Your piece is the white upper cover of a robot's round base, from the sensor band up into the waist. Datum: floor and centre line, angles from the robot's left toward its back.

Below, the band's top face lies at 94 mm, radius 182.4 to 184.3; its bore is 182.3 down to 91 mm. Above, the torso begins at 154 mm with a round opening of 137.5 radius that runs up to 210. The torso's underside is curved: the opening's edge lies at 154 mm at the left and right, but rises to 181 mm in front and behind. The torso's side panels steady themselves against your piece between 168 and 186 mm.

The chassis top is at 83 mm. It offers 4.5 mm holes at radius 167 and 8, 52, 128, 172, 248 and 292°, reached from underneath. Three wheels, 100 mm across and 36 wide, turn inside, centred at radius 157 and height 50, at 90, 210 and 330°. Frame legs reach radius 125.

It carries none of the robot's weight, but must hold the band down. Indoor use; 1,500 a year.

This is a visible, lightly loaded cover with a double curve, so it is moulded in white ABS with a 3 mm wall.

The outside sweeps from radius 184 at the band to 137 at the waist, high enough at the rim to clear the wheels. It then continues as a neck to 190 mm, 36 mm up inside the torso at the sides and 9 mm in front and behind, so no gap shows at the waist. The neck tapers by 0.7 mm over its 36 mm, about 1° of draft. Above the rim the outside only narrows upward, so the mould opens along the axis.

At the foot a lip hangs 2.5 mm into the band with about 0.3 mm of play, while the edge beside it presses the band down. Six bosses, 7 mm across at the tip, stand on the chassis over its holes. Their 2.8 mm pilots take 3.5 mm tapping screws from below, so no screw shows. The tips lie at 83.3 mm, 0.3 mm above the chassis when the edge just meets the band at 94 mm; the screws close this gap, and so the edge presses on the band. With tips at 83 mm the bosses would meet the chassis just as the edge meets the band, and the edge would only touch it. Gates go on the neck's top edge, which the torso hides.

The model, in CadQuery:

```python
"""Deck."""

import math
import cadquery as cq

WALL = 3
DRAFT = math.tan(math.radians(1))
BOSS, PILOT = 7, 2.8  # for 3.5 tapping screws
DECK_Z = 94
DECK_R = 184
WAIST_R, WAIST_Z, WAIST_TOP = 137, 154, 190
DECK_CURVE = [(DECK_R, DECK_Z), (179, 101.5), (168, 111), (154, 122), (143, 136), (138, 148), (WAIST_R, WAIST_Z)]
LAP = 2.5  # the lip's reach into the band
SQUEEZE = 0.3  # from the chassis to the bosses' tips; the screws close it and press the edge on the band
CHASSIS_Z = 80
PLATE = 3
DECK_SCREWS = [(167, a + da) for a in (30, 150, 270) for da in (-22, 22)]  # radius and angle
CHASSIS_TOP = CHASSIS_Z + PLATE


def polar(r, angle):
    return r * math.cos(math.radians(angle)), r * math.sin(math.radians(angle))


def post(d, tip, length):
    """A moulded boss that widens from its tip toward the wall."""
    return cq.Workplane(obj=cq.Solid.makeCone(d / 2, (d + length * DRAFT * 1.2) / 2, length, cq.Vector(*tip)))


def cored(d, tip, depth):
    """A moulded pilot hole, with half a degree of draft."""
    return cq.Workplane(obj=cq.Solid.makeCone(d / 2, (d - depth * DRAFT * 1.05) / 2, depth, cq.Vector(*tip)))


def boss(skin, tip):
    """Screw boss from its tip to the middle of the wall; the hole stops just short of the wall."""
    line = cq.Edge.makeLine(cq.Vector(*tip), cq.Vector(tip[0], tip[1], WAIST_TOP))
    reach = line.intersect(skin.val()).Edges()[0].Length()
    return post(BOSS, tip, reach + 8).cut(cored(PILOT, tip, reach - 2.5)).intersect(skin)


def deck_inner(wall):
    """The deck's curve moved in square to itself."""
    near = [(DECK_CURVE[max(k - 1, 0)], DECK_CURVE[min(k + 1, len(DECK_CURVE) - 1)]) for k in range(len(DECK_CURVE))]
    moved = [(r - wall * (b[1] - a[1]) / math.dist(a, b), z + wall * (b[0] - a[0]) / math.dist(a, b)) for (r, z), (a, b) in zip(DECK_CURVE, near)]
    return [(DECK_R - wall * 1.15, DECK_Z), *moved[1:-1], (WAIST_R - wall, WAIST_Z)]


def deck_core(wall, floor):
    inner = deck_inner(wall)
    return (
        cq.Workplane("XZ")
        .moveTo(0, floor)
        .lineTo(DECK_R - wall * 1.15, floor)
        .lineTo(*inner[0])
        .spline(inner[1:], includeCurrent=True)
        .lineTo(WAIST_R - wall - 0.7, WAIST_TOP + 1)
        .lineTo(0, WAIST_TOP + 1)
        .close()
        .revolve(360, (0, 0, 0), (0, 1, 0))
    )


inside = deck_inner(WALL)[::-1]
deck = (
    cq.Workplane("XZ")
    .moveTo(*DECK_CURVE[0])
    .spline(DECK_CURVE[1:], includeCurrent=True)
    .lineTo(WAIST_R - 0.7, WAIST_TOP)
    .lineTo(WAIST_R - WALL - 0.7, WAIST_TOP)
    .lineTo(*inside[0])
    .spline(inside[1:], includeCurrent=True)
    .lineTo(DECK_R - 3.3, DECK_Z - LAP)
    .lineTo(DECK_R - 2.1, DECK_Z - LAP)
    .lineTo(DECK_R - 1.9, DECK_Z)
    .close()
    .revolve(360, (0, 0, 0), (0, 1, 0))
)

core = deck_core(WALL / 2, CHASSIS_Z)
for p in DECK_SCREWS:
    deck = deck.union(boss(core, (*polar(*p), CHASSIS_TOP + SQUEEZE)))

result = deck
```
